A rubber-covered roller that lays tape on wafers turns on this fixed shaft, which spans two swinging arms and helps to tie them together. Measured from the left arm's inner face, the right arm's inner face is at 352 mm, and both arms are 10 mm thick with a hole for an M5 screw on the axis; the roller's two 6901 bearings (12 mm bore, 6 mm wide) lie at 15 to 21 mm and 309 to 315 mm, with loose spacer tubes between them and the arms. The left bearing has to fix the roller sideways, while the right one needs 0.5 mm of freedom each way; the roller presses with 50 N, shared by both bearings, and 60 shafts are needed a year.

Since the roller has its own bearings, the shaft can stand still and be clamped between the arms. It is bright 303 bar, 352 mm long, with journals turned and an M5 thread tapped 12 mm deep at each end. M5 × 20 screws through the 10 mm arms then hold with 10 mm of thread.

- **Journals:** 11.99 mm. The bearings slide on by hand, and the right one can shift.
- **Middle:** 14 mm thick from 21 to 308.5 mm. Its left step and the 15 mm spacer clamp the left inner ring. The right step stops 0.5 mm short of its bearing, so differences in length never load the bearings sideways.

The highest stress is at the right bearing, which sits further from its arm: 23.4 N × 40 mm / 170 mm³ = 5.5 N/mm². Strength therefore decides nothing here; the bearings set the diameter.

The model, in CadQuery:

```python
"""Press shaft."""

import cadquery as cq

PITCH = {3: 0.5, 4: 0.7, 5: 0.8, 6: 1, 10: 1.5}  # ISO 261, coarse
BEARINGS = {6002: (15, 32, 9), 6800: (10, 19, 5), 6901: (12, 24, 6), 6902: (15, 28, 7)}  # bore, outside, width
JOURNAL_SLIP, END_FLOAT = 0.01, 0.5  # fixed shafts g6, on which the second bearing floats
INNER = 176
PLATE = 10
OUTER = INNER + PLATE
FACE = 300
ARM_X = (1 - INNER, OUTER + 1)  # left faces of the two arms


def tap(body, end, m, depth):
    """Blind threads at the major diameter, with the core hole three pitches deeper."""
    body = body.faces(end).workplane().hole(m, depth)
    return body.faces(end).workplane().hole(m - PITCH[m], depth + 3 * PITCH[m])


start = -FACE / 2 - ARM_X[0] - PLATE
length = FACE

wide = BEARINGS[6901][2]
axle = (
    cq.Workplane("XY")
    .circle((BEARINGS[6901][0] - JOURNAL_SLIP) / 2)
    .extrude(2 * INNER)
    .edges("%CIRCLE")
    .chamfer(0.5)
)
middle = (
    cq.Workplane("XY", origin=(0, 0, start + wide))
    .circle(14 / 2)
    .extrude(length - 2 * wide - END_FLOAT)
)
axle = axle.union(middle)
axle = tap(axle, "<Z", 5, 12)
axle = tap(axle, ">Z", 5, 12)

result = axle
```
